- **Job:** backbone of a hand-tightened lamp clamp. It joins a fixed jaw at one end to a lamp at the other, and a nut drives a sliding jaw along it.
- **Datum:** the fixed jaw's gripping plane.
- **Fixed jaw:** 5/8-8 Acme internal thread from 9.7 to 22 mm behind the plane. A 4 mm spring pin crosses the axis 12.75 mm behind it, at right angles to the plane of bending.
- **On the other side:** opening of at least 150 mm, then sliding jaw (22 mm), washer (3.2 mm) and nut (19 mm, same thread). The jaw's 16 mm bore slides on the rod. The nut must not run off.
- **Lamp end:** standard baby pin, 15.875 mm +0/−0.15 when finished. Sockets are up to 40 mm long, with a 10 mm thumb screw at mid-length; a slack screw must not release the lamp. Some users add a 3 mm safety clip.
- **Loads:** 1.5 kN grip, 41.5 mm off axis, plus 20 Nm from the lamp.
- **Limits:** 300 mm long; rain; 8,000 a year.

Bending sets the material. The grip gives 1,500 × 0.0415 = 62 Nm and the lamp adds 20. At the 12.15 mm thread root that is about 480 MPa with the pull, so I use 42CrMo4, quenched and tempered to yield near 750 MPa.

The bar is 15.875 mm bright stock, and its drawn surface forms the thread crests that the jaw slides on. The thread is cut between chuck and tailstock. Near the pin the crests sink to 14.8 mm and the groove runs out, which stops the nut 1.1 mm short of the shank.

The pin is turned to 15.75 mm, leaving room for black chrome. Its 11.5 mm neck is 13 mm long, so a 10 mm screw drops in, and the head, 12.5 mm long, holds a slack socket. A 4 mm hole through the head takes the clip, if the socket is short enough to leave it clear.

The jaw's pin hole lies along the neutral axis of the grip's bending, where it costs least strength. Overall length is 271.5 mm.

CAD program (build123d, mm):

```python
"""Rod."""

from math import radians, tan
from build123d import *

ROD_D = 15.875  # the bright bar as drawn
PITCH, FLANK = 3.175, 14.5
ROOT_D, ROOT_W = 12.15, 1.1  # the rod's groove; those of nut and fixed jaw end as wide
CREST_R, CREST_RISE = 0.6, 0.03  # its rounded crests; the rounds aim just above the crest and leave a land
RIM_Z = 3.5
BACK_Z = 22
BOSS_H = BACK_Z - RIM_Z
SPRING_PIN_D = 4
PIN_Z = RIM_Z + BOSS_H / 2
ROD_L = 271.5  # the jaw end keeps a centre hole, which is drawn flat
END_OUT, END_D = 1, 12  # its chamfer stands out behind the fixed jaw
BABY_PIN_D = 15.75  # standard 5/8 inch baby pin, 15.875 +0/-0.15 when plated
HEAD_L, NECK_L, SHANK_L, NECK_D = 12.5, 13, 24, 11.5  # baby pin; its knurled neck is drawn plain
HEAD_CHAMFER, CHAMFER = 1.2, 0.7
SAFETY_D = 4  # for a safety clip
WAIST_D, WAIST_IN, WAIST_OUT = 14.8, 6, 2  # the crests sink toward the shank, and the groove runs out there
THREAD_TURNS, RUN_OUT = 70, 0.6  # turns
GRIP_Z = BACK_Z + END_OUT  # the gripping plane
HEAD_Z = ROD_L - HEAD_L
NECK_Z = HEAD_Z - NECK_L
SHANK_Z = NECK_Z - SHANK_L
WAIST_Z = SHANK_Z - WAIST_OUT
THREAD_START = GRIP_Z - PIN_Z - 4.25 * PITCH  # the groove's middle, on +x; the cross pin goes in on a flank
THREAD_END = THREAD_START + THREAD_TURNS * PITCH


def groove_turn(z, bottom_d, crest_d, crest_r=0, turns=1, cone=0):
    """A turn of an Acme groove, outside or inside, that starts on +x at height z; on a cone it runs out."""
    out = 1 if crest_d > bottom_d else -1
    bottom, crest = bottom_d / 2, crest_d / 2 + out * CREST_RISE
    mouth = ROOT_W / 2 + abs(crest - bottom) * tan(radians(FLANK))
    side = [(bottom, ROOT_W / 2), (crest, mouth), (crest, 0.48 * PITCH), (crest + out / 4, 0.48 * PITCH)]
    with BuildPart() as turn:
        with BuildLine():
            path = Helix(PITCH, turns * PITCH, bottom, center=(0, 0, z), cone_angle=cone)
        with BuildSketch(Plane.XZ) as section:
            Polygon(*[(r, z + w) for r, w in side], *[(r, z - w) for r, w in reversed(side)], align=None)
            if crest_r:
                fillet(section.vertices().group_by(Axis.X)[1].sort_by(Axis.Y)[1:3], crest_r)
        sweep(path=path, is_frenet=True)
    return turn.part


r, pin, neck = ROD_D / 2, BABY_PIN_D / 2, NECK_D / 2
turn = groove_turn(THREAD_START, ROOT_D, ROD_D, CREST_R)
run_out = groove_turn(THREAD_END, ROOT_D, ROD_D, CREST_R, RUN_OUT, 45)
with BuildPart() as rod:
    with BuildSketch(Plane.XZ):
        Polygon((0, 0), (END_D / 2, 0), (r, END_OUT), (r, WAIST_Z - WAIST_IN), (WAIST_D / 2, WAIST_Z), (pin, SHANK_Z),
                (pin, NECK_Z - CHAMFER), (pin - CHAMFER, NECK_Z), (neck, NECK_Z), (neck, HEAD_Z),
                (pin - CHAMFER, HEAD_Z), (pin, HEAD_Z + CHAMFER), (pin, ROD_L - HEAD_CHAMFER),
                (pin - HEAD_CHAMFER, ROD_L), (0, ROD_L), align=None)
    revolve(axis=Axis.Z)
    for z, d in ((GRIP_Z - PIN_Z, SPRING_PIN_D), (HEAD_Z + HEAD_L / 2, SAFETY_D)):
        with Locations((0, 0, z)):
            Cylinder(d / 2, 2 * ROD_D, rotation=(0, 90, 0), mode=Mode.SUBTRACT)
    add(run_out, mode=Mode.SUBTRACT, clean=False)
    for first in (0, 1):  # even turns, then odd ones
        with Locations([(0, 0, k * PITCH) for k in range(first, THREAD_TURNS, 2)]):
            add(turn, mode=Mode.SUBTRACT, clean=False)

result = rod.part
```
